An inspection robot has a welded steel hull in two tiers. This part closes the step between them at one end; the other end takes the same part.

Sizes are from the robot's middle, x along it and y across.
- Lower walls, outer faces: end at x = 315, 8.5 thick; sides at y = ±215, 7.9 thick. They stop 12.7 mm below the upper walls.
- Upper walls, outer faces: end at x = 274, 7.9 thick; sides at y = ±190, 4.8 thick.
- At x = 145 it meets the upright flanges of two side ledges, which close the rest of the step.
- The inside must stay open for lowering a tray of electronics.
- When the robot is slung from its deck, 1.3 kN passes through the part from the lower walls to the upper.
- Gas-tight, outdoors.
- 100 a year.

The step runs round three sides, so I cut one C-shaped plate instead of three strips. That leaves no seams at the corners to weld and leak. The gap between the walls sets 12.7 mm plate, and laser-cut S235 welds readily to its neighbours.

The outer edge stops 3 mm inside the lower walls' faces, at x = 312 and y = ±212. That leaves a ledge for the outside weld. The inner edge lies flush with the upper walls' inner faces, at x = 266 and y = ±185, so nothing catches the tray. The arms end at x = 145 against the ledges' flanges. The two outer corners have a 6 mm radius, so the weld can run round them.

Slinging hardly loads it. If the end strip took everything, 1,300 N × 41 mm over 370 × 12.7² / 6 = 9,950 mm³ gives 5 MPa.

The model, in FreeCAD:

```python
"""Hull shoulder."""

import FreeCAD as App
import Part
from FreeCAD import Vector

T48 = 4.76
T79 = 7.94
T127 = 12.7
HULL_X = 315
HULL_Y = 215
SHOULDER_INSET = 3
LEDGE_X = 145
TIER_X, TIER_Y = 274, 190
OPENING_X, OPENING_Y = TIER_X - T79, TIER_Y - T48

x, y = HULL_X - SHOULDER_INSET, HULL_Y - SHOULDER_INSET
points = [
    (LEDGE_X, -y),
    (x, -y),
    (x, y),
    (LEDGE_X, y),
    (LEDGE_X, OPENING_Y),
    (OPENING_X, OPENING_Y),
    (OPENING_X, -OPENING_Y),
    (LEDGE_X, -OPENING_Y),
]
plan = Part.makePolygon([Vector(px, py, 0) for px, py in points + points[:1]])
part = Part.Face(plan).extrude(Vector(0, 0, T127))

corners = [
    e for e in part.Edges
    if abs(e.CenterOfMass.x - x) < 1e-3 and abs(e.Length - T127) < 1e-3
]
part = part.makeFillet(6, corners)

result = part
Part.show(result)
```
